- Closes the open rear of a robot's cast elbow, which holds a motor and a loop of moving cable. Coolant mist and chips must stay out (IP54).
- Datum: elbow axis and the arm's middle plane, forearm level.
- The milled face lies 46 mm behind the axis. The casting's edge there is 96 mm wide, from 43 mm below the axis to 80 above, and widest 24 above. Its skin is already curving inward.
- M3 threads, 7 mm deep: ±37 mm across at 25 below, ±39 across at 44 above.
- The motor's round end, 36 mm across and centred 14.3 below the axis, stands 6 mm out of the face. The cable loop reaches 11.4 mm out, between 25 and 65 above. Two M4 earth screws, with heads 7 mm across, stand 5.6 mm out: one 29 mm left of the middle at 58 above, one 39 mm right at 33 above.
- The elbow swings 270° in a fork that ends in a half circle of R53.5, centred 70 mm from the axis.
- Sealing foam: 1.5 mm, working at 1 mm.
- Yearly need: 200.

The cable loop sets the depth. It comes 11.4 mm out of the face, so I put the inside of the rear wall at 17.5 mm, which leaves 6.1 mm for it to move, and the outside at 20 mm.

The shell starts flush with the casting at 96 x 123 mm and rounds in to about 60 x 80 mm at the back. This carries on the casting's curve and keeps the corners well inside the fork as the elbow swings.

Such a shape in 200 pieces a year suits PA12 powder printing, painted afterwards, with walls of 2.5 mm. They thin to about 1.5 mm round the edge of the rear wall and are 1.8 mm round the screw pockets, which still prints well.

The rim stands 1 mm off the metal for the foam. Only the lands at the four screws touch the casting; they carry the clamping and fix the squeeze. The heads sit 5 mm off the face in pockets 6.6 mm wide, open to the sides, so that M3 x 10 screws get 5 mm of thread.

The model, in FreeCAD:

```python
"""Elbow cap."""

import math
from itertools import accumulate
import FreeCAD as App
import Part
from FreeCAD import Vector

J4_OFFSET = 30
DRAFT = 1.5
COVER_WALL = 2.5
FOAM = 1
SLOPE = math.tan(math.radians(DRAFT))
ROUND = math.sqrt(2) - 1  # the fullness of a section that is a circle; 1 would be a rectangle
CLEAR = {2.5: 2.9, 3: 3.4, 4: 4.5, 5: 5.5, 6: 6.6, 8: 9}
POCKET = {2.5: 5.6, 3: 6.6}  # round a head in a cover

ELBOW_ROWS = [(-66, 30, -22, 58, 0.55, 0.45, 24), (-63, 38, -29, 67, 0.6, 0.47, 24), (-56, 45, -37, 76, 0.65, 0.49, 24), (-46, 48, -43, 80, 0.69, 0.5, 24),
              (-25, 50, -52, 82, 0.74, 0.52, 24), (0, 50, -56, 82, 0.76, 0.52, 24), (25, 50, -54, 82, 0.74, 0.52, 24), (47, 49, -46, 82, 0.68, 0.5, 26),
              (66, 48, -34, 81, 0.57, 0.46, 28), (88, 47, -21, 78, 0.46, 0.43, 30), (113, 46, -16, 76, ROUND, ROUND, J4_OFFSET)]
ELBOW_SEAM = -46
ELBOW_CAP_SCREWS, ELBOW_CAP_SEAT = [(37, -25), (-37, -25), (39, 44), (-39, 44)], -51


def prism(at, y, half, r, reach, height):
    """A block round a screw at (x, z), rounded on the inside, that reaches out through the nearer side."""
    x, z = at
    way = math.copysign(1, x)
    bend = r * (1 - math.sqrt(0.5))

    def point(u, v):
        return Vector(x + way * u, y, z + v)

    edges = [
        Part.LineSegment(point(r - half, -half), point(reach, -half)),
        Part.LineSegment(point(reach, -half), point(reach, half)),
        Part.LineSegment(point(reach, half), point(r - half, half)),
        Part.Arc(point(r - half, half), point(bend - half, half - bend), point(-half, half - r)),
        Part.LineSegment(point(-half, half - r), point(-half, r - half)),
        Part.Arc(point(-half, r - half), point(bend - half, bend - half), point(r - half, -half)),
    ]
    return Part.Face(Part.Wire([e.toShape() for e in edges])).extrude(Vector(0, height, 0))


def eased(rows, step):
    """Rows at even steps, on curves that pass through the given ones and never overshoot them."""
    gaps = [math.hypot(b[0] - a[0], max(abs(v - u) for u, v in zip(a[1:4], b[1:4]))) for a, b in zip(rows, rows[1:])]
    rates = [[(v - u) / h for u, v in zip(a, b)] for a, b, h in zip(rows, rows[1:], gaps)]
    slopes = [rates[0], *([2 * p * q / (p + q) if p * q > 0 else 0 for p, q in zip(a, b)] for a, b in zip(rates, rates[1:])), rates[-1]]
    marks, count, out = [0, *accumulate(gaps)], round(sum(gaps) / step), []
    for i in range(count + 1):
        s = marks[-1] * i / count
        k = min(sum(m <= s for m in marks[1:]), len(gaps) - 1)
        t, h = (s - marks[k]) / gaps[k], gaps[k]
        out.append([(1 + 2 * t) * (1 - t) ** 2 * a + t * (1 - t) ** 2 * h * p + t * t * (3 - 2 * t) * b + t * t * (t - 1) * h * q
                    for a, b, p, q in zip(rows[k], rows[k + 1], slopes[k], slopes[k + 1])])
    return out


def inside(rows, wall):
    """The rows of the room that a wall leaves; where the skin slopes, they move in further."""
    out = []
    for k, row in enumerate(rows):
        a, b = rows[max(k - 1, 0)], rows[min(k + 1, len(rows) - 1)]
        deep = [wall * min(math.hypot(1, (b[i] - a[i]) / (b[0] - a[0])), 1.8) for i in (1, 2, 3)]
        out.append((row[0], row[1] - deep[0], row[2] + deep[1], row[3] - deep[2], *row[4:]))
    return out


def oval(s, half, low, high, full_low, full_high, mid):
    """A section of four conics, which lean away from the parting at x = 0."""
    edges = []
    for tip, full, hand, way in ((low, full_low, 1, 1), (high, full_high, 1, -1), (high, full_high, -1, 1), (low, full_low, -1, -1)):
        lean = math.copysign(half * SLOPE * min((full - ROUND) / 0.1, 1), mid - tip)
        points = [Vector(0, -s, tip), Vector(hand * half, -s, tip + lean), Vector(hand * half, -s, mid)]
        conic = Part.BezierCurve()
        conic.setPoles(points[::way])
        conic.setWeight(2, full / (1 - full))
        edges.append(conic.toShape())
    return Part.Wire(edges)


def notches(y, at, w):
    """Screw pockets of width w in a cover, from y outward; each opens toward its side."""
    return [prism(p, y, w / 2, w / 2 - 1, 14, 45) for p in at]


def pocket_walls(y, at, pocket, wall=1.8):
    """What stands round those pockets inside the cover, down to its seam."""
    w = pocket + 2 * wall
    return [prism(p, y - 2, w / 2, w / 2 - 1.5, 16, 50) for p in at]


def lands(y, screws, size):
    """What stays of a cover round its screws, down to the casting: it takes their force, and sets the gasket's squeeze. The gasket passes inside."""
    half = CLEAR[size] / 2 + 1.2
    return [prism(p, y - 2, half, 0.8 * half, 16, 4) for p in screws]


def foam_room(y):
    return Part.makeBox(900, 1 + FOAM, 900, Vector(-450, y - 1, -450))


def cover(outer, room, y, screws, seat, size):
    """A shell on a casting's face, with a screw pocket at each place. seat: how far the heads stand off the face."""
    holes = [Part.makeCylinder(CLEAR[size] / 2, 30, Vector(x, y - 1, z), Vector(0, 1, 0)) for x, z in screws]
    shell = outer.cut(room.cut(pocket_walls(y, screws, POCKET[size])))
    shell = shell.cut(foam_room(y).cut(lands(y, screws, size)))
    shell = shell.cut(notches(y + seat, screws, POCKET[size]))
    return shell.cut(holes)


def elbow_skin(wall=0):
    rows = eased(ELBOW_ROWS, 7)
    sections = [oval(*row) for row in (inside(rows, wall) if wall else rows)]
    return Part.makeLoft(sections, True, False, False, 8)


def make_elbow_cap():
    y = -ELBOW_SEAM
    depth = ELBOW_SEAM - ELBOW_ROWS[0][0] + 1 - COVER_WALL
    room = elbow_skin(COVER_WALL).common(Part.makeBox(200, depth, 300, Vector(-100, y - 1, -150)))
    outer = elbow_skin().common(Part.makeBox(1000, 500, 1000, Vector(-500, y, -500)))
    return cover(outer, room, y, ELBOW_CAP_SCREWS, ELBOW_SEAM - ELBOW_CAP_SEAT, 3)


result = make_elbow_cap()
Part.show(result)
```
